The rotating cover of an outrunner motor carries the magnets round the stator and the propeller on top. Heights are from the shaft's shoulder, up positive.

The shaft is 12 mm and rises 9.7 from its 16 mm shoulder; an M6 screw with an 18 mm washer goes into its end. The magnet ring, 103.5 outside and 150 g, hangs from 0 to -21 and is bonded in. The windings, between radii 38 and 46, reach up to 3 and need cooling air. The propeller's clamp, 90 x 26 underneath with a round middle of 42, seats at 8 on a 22 mm pilot and takes four M4 screws on a 22 mm square. A fixed lid stands 54 from the axis.

Thrust is 235 N, peak torque 9.5 N m, top speed 4,300 rpm. Spray and dust reach it. We need 4,000 a year.

Magnets, shaft and propeller must share one axis at 4,300 rpm. So the bell is turned from 6061 bar, with the magnet seat and the 12 mm H7 bore cut in one chucking. Hub and pilot follow in a second.

The lid at 54 mm limits the outside to 106 mm diameter. With a 103.6 mm magnet seat, that leaves a 1.2 mm wall. The spinning ring puts 0.15 kg x 0.05 m x (450 rad/s)² / 2π = 242 N of hoop tension on it, about 10 MPa over 21 mm.

The hub is 8 mm thick, enough for the M4 threads, and stands 1 mm above the rest of the top, so the long clamp touches only there. The pilot ends at 10, 0.3 above the shaft, so the washer clamps the bell and not the shaft's end.

A pocket over the windings, up to 4.5, clears them by 1.5 mm and leaves a 2.5 mm roof. Twelve 7 mm holes in it let air through. The bell is anodised.

The model, in CadQuery:

```python
"""Motor bell. The shaft's shoulder lies at z = 64."""

import cadquery as cq

SHAFT_D = 12
BELL_D, BELL_BORE, BELL_Z, BELL_FLOOR, BELL_POCKET, BELL_VENT = 106, 103.6, (41, 71), 64, (20, 49, 68.5), (12, 7, 44)
HUB_D, HUB_Z, PILOT_D, PILOT_Z, PROP_SCREW = 40, 72, 22, 74, 11
PROP_SCREW_D = 4

BELL_OUTSIDE = [
    (PILOT_D / 2 - 0.53, PILOT_Z),
    (PILOT_D / 2 - 0.03, PILOT_Z - 0.5),
    (PILOT_D / 2 - 0.03, HUB_Z),
    (HUB_D / 2, HUB_Z),
    (HUB_D / 2 + 1, BELL_Z[1]),
    (BELL_D / 2 - 0.8, BELL_Z[1]),
    (BELL_D / 2, BELL_Z[1] - 0.8),
]

r = SHAFT_D / 2
BELL_INSIDE = [
    (BELL_D / 2, BELL_Z[0]),
    (BELL_BORE / 2 + 0.4, BELL_Z[0]),
    (BELL_BORE / 2, BELL_Z[0] + 0.4),
    (BELL_BORE / 2, BELL_FLOOR),
    (r + 0.5, BELL_FLOOR),
    (r, BELL_FLOOR + 0.5),
    (r, PILOT_Z),
]

bell = (
    cq.Workplane("XZ")
    .polyline(BELL_OUTSIDE + BELL_INSIDE)
    .close()
    .revolve(360, (0, 0, 0), (0, 1, 0))
)

# room for the windings
pocket = (
    cq.Workplane("XY", origin=(0, 0, BELL_FLOOR))
    .circle(BELL_POCKET[1])
    .circle(BELL_POCKET[0])
    .extrude(BELL_POCKET[2] - BELL_FLOOR)
)
bell = bell.cut(pocket)

# vents and propeller screws
bell = (
    bell.copyWorkplane(cq.Workplane("XY", origin=(0, 0, BELL_Z[1])))
    .polarArray(BELL_VENT[2], 0, 360, BELL_VENT[0])
    .hole(BELL_VENT[1])
    .copyWorkplane(cq.Workplane("XY", origin=(0, 0, HUB_Z)))
    .rarray(2 * PROP_SCREW, 2 * PROP_SCREW, 2, 2)
    .hole(PROP_SCREW_D)
)

result = bell
```
